A copper rod, 6 mm in diameter, comes down through the bushing of an oil-filled capacitor and ends in a hole in a level copper foil. The foil is only 0.3 mm thick and its hole is 6.1 mm. We need a part under the foil that makes this a sound soldered joint.

The rod ends 3.7 mm below the foil's underside. Nothing may hang lower than the rod, because straps at another voltage lie beneath. Round the rod's axis the foil is flat for at least 20 mm. Above it a paper sleeve surrounds the rod, so that side is taken.

The joint carries 1.63 A all the time, and 690 A for 0.1 s if the capacitor shorts. It then lives in oil, after drying under vacuum, and can't be reached again. One per capacitor, three per filter: 120 a year.

Soldered directly, rod and foil would share only the hole's edge: π × 6 × 0.3 = 5.7 mm². A collar gives each of them a proper face.

It is a ring 16 mm across and 3 mm thick. Its upper face offers the foil about 160 mm² of solder. Its bore meets the rod over 2.5 mm, or π × 6 × 2.5 = 47 mm², so the 690 A of a shorted capacitor is 15 A/mm² there. At 3 mm it ends 0.7 mm above the rod's tip and takes nothing from the distance to the straps.

The bore is 6.1 mm, as in the foil, which leaves a thin gap for solder to creep into. Its mouth toward the foil has a 0.5 mm break.

I turn it from C360 brass bar, which cuts cleanly, and tin it by 8 µm over 3 µm of nickel so that it takes solder readily. Without the nickel, zinc from the brass would work its way through the tin in storage and spoil the soldering. That matters in a joint nobody can mend later.

The model, in build123d:

```python
"""Rod collar. Gives the foil a face to be soldered to. z = 0 is its lower face; the foil's underside lies on its top, z = 3."""

import math
from build123d import *

EDGE = 0.5
ROD_SOCKET_D = 6.1
ROD_COLLAR_D, ROD_COLLAR_T = 16, 3


def outline(corners, plane=Plane.XY):
    """A face through corners (u, v) or (u, v, radius)."""
    points, turns = [Vector(c[0], c[1]) for c in corners], []
    for i, (corner, p) in enumerate(zip(corners, points)):
        if len(corner) < 3:
            turns.append((p, p, p))
            continue
        a, b = (points[i - 1] - p).normalized(), (points[(i + 1) % len(points)] - p).normalized()
        half, r = math.acos(a.dot(b)) / 2, corner[2]
        turns.append((p + a * (r / math.tan(half)), p + (a + b).normalized() * (r / math.sin(half) - r), p + b * (r / math.tan(half))))
    with BuildSketch(plane) as sketch:
        with BuildLine():
            for i, (start, middle, end) in enumerate(turns):
                if (turns[i - 1][2] - start).length > 1e-6:
                    Line(turns[i - 1][2], start)
                if start != end:
                    ThreePointArc(start, middle, end)
        make_face()
    return sketch.sketch


def turned(corners, mode=Mode.ADD, at=Location()):
    """Revolves the profile (radius, z) about the z of at."""
    revolve(outline(corners, Plane(at * Plane.XZ.location)), Axis.Z.located(at), mode=mode)


def bore(d, start, end):
    """Corners of a through hole with both mouths broken."""
    way = math.copysign(EDGE, end - start)
    return [(d / 2 + EDGE, start), (d / 2, start + way), (d / 2, end - way), (d / 2 + EDGE, end)]


with BuildPart() as part:
    turned([(ROD_SOCKET_D / 2, 0), (ROD_COLLAR_D / 2, 0), (ROD_COLLAR_D / 2, ROD_COLLAR_T), *bore(ROD_SOCKET_D, ROD_COLLAR_T, 0)[:2]])

result = part.part
```
